A drone's granule hopper is weighed by four load cells. It stands in each on a peg, which must let it be lifted out after one screw is removed.

Heights are measured down from the top of the load cell.

- The cell has a socket, 17 mm across and 11.5 mm deep, with a 1 mm chamfer at its mouth. The weight must bear on the cell's top.
- An M4 keeper screw crosses the socket, its axis 8.2 mm beside the peg's axis and 3.75 mm down. It must stop the hopper lifting, yet carry no weight.
- Above, the peg hangs from an M5 rivet nut whose head is 10 mm wide and 1 mm high. An M5 × 25 cap screw holds it from below.
- Load from the granules: 123 N a peg at rest, 245 N on landing.
- Wet fertiliser.
- 1,200 a year.

Everything here is round about one axis, so the peg is turned from bar. Stainless 303 cuts freely and bears the fertiliser.

A flange 24 mm wide and 3 mm thick rests on the cell's top. The 16 mm shank is 11 mm long, so it stops 0.5 mm short of the socket's floor and all weight goes through the flange. A 2.5 mm chamfer at the tip helps four pegs find their sockets together.

The keeper lies in a groove 4.5 mm wide with an 11 mm root. It has 0.25 mm above and below, and its side overlaps the shank by 1.8 mm, or by 1.3 mm with the peg hard over in its socket. It clears the root by 0.7 mm, and the peg has 0.5 mm of play to each side, which leaves 0.2 mm clear at the worst. A 12 mm root would clear it by only 0.2 mm with the peg centred, and could therefore press on the keeper, jam it and load it by friction.

The cap screw's head sits in a 9 mm recess that begins just where the groove ends. Beside the groove the wall is therefore 2.75 mm thick, but between the groove's lower corner and the recess only 1 mm is left. The peg's tip hangs on a ring of 31 mm². A lift of 245 N, taken by the keeper at the shank's edge, 8 mm from the axis, stresses that to about 35 N/mm², far below the 200 N/mm² or so at which 303 yields. A shallow recess on top takes the rivet nut's head. The peg must draw up against that head, or the screw pulls on the nut's grip in the wall and works it loose. The recess is therefore 0.8 mm deep, and the head stands 0.2 mm proud of it. In a recess of 1 mm, just as deep as the head is high, a slightly thin head would not touch.

CAD program (FreeCAD, mm):

```python
"""Hopper peg. z points down from the flange's top face, which lies 3 mm above the load cell's top. Its flange bears on the load cell, and the keeper screw lies in its groove"""

import FreeCAD as App
import Part
from FreeCAD import Vector

CLEAR = {3: 3.4, 4: 4.5, 5: 5.5, 6: 6.6, 8: 9.0}  # ISO 273 medium
PEG_FLANGE = (24, 3)
PEG_D = 16
PEG_L = 11
PEG_GROOVE = (11, 4.5)  # its root clears the keeper even with the peg hard over in its socket
PEG_SEAT = 9
KEEPER = (8.2, 3.75)  # a screw across the peg's groove: beside its axis, and under the cell's top
RIVET_NUTS = {4: (6, 9, 10, 4.5), 5: (7, 10, 15, 6.5)}  # by their thread: hole, head, length under it, length of thread
RIVET_HEAD = 1
Z = Vector(0, 0, 1)


def turned(points):
    """Revolves the (radius, z) points about Z."""
    corners = [Vector(x, 0, z) for x, z in points]
    face = Part.Face(Part.makePolygon(corners + corners[:1]))
    return face.revolve(Vector(0, 0, 0), Z, 360)


PEG_GROOVE_Z = [PEG_FLANGE[1] + KEEPER[1] + side * PEG_GROOVE[1] / 2 for side in (-1, 1)]

(flange, t), r, root, (top, bottom) = PEG_FLANGE, PEG_D / 2, PEG_GROOVE[0] / 2, PEG_GROOVE_Z
part = turned([(0, 0), (flange / 2, 0), (flange / 2, t), (r, t), (r, top), (root, top), (root, bottom), (r, bottom), (r, t + PEG_L - 2.5), (r - 2.5, t + PEG_L), (0, t + PEG_L)])
part = part.cut(Part.makeCylinder(CLEAR[5] / 2, PEG_SEAT))
part = part.cut(Part.makeCylinder(9 / 2, PEG_L, Vector(0, 0, PEG_SEAT)))
part = part.cut(Part.makeCylinder((RIVET_NUTS[5][1] + 0.5) / 2, RIVET_HEAD - 0.2))  # the nut's head stands proud, so the peg draws up against it

result = part.removeSplitter()
Part.show(result)
```
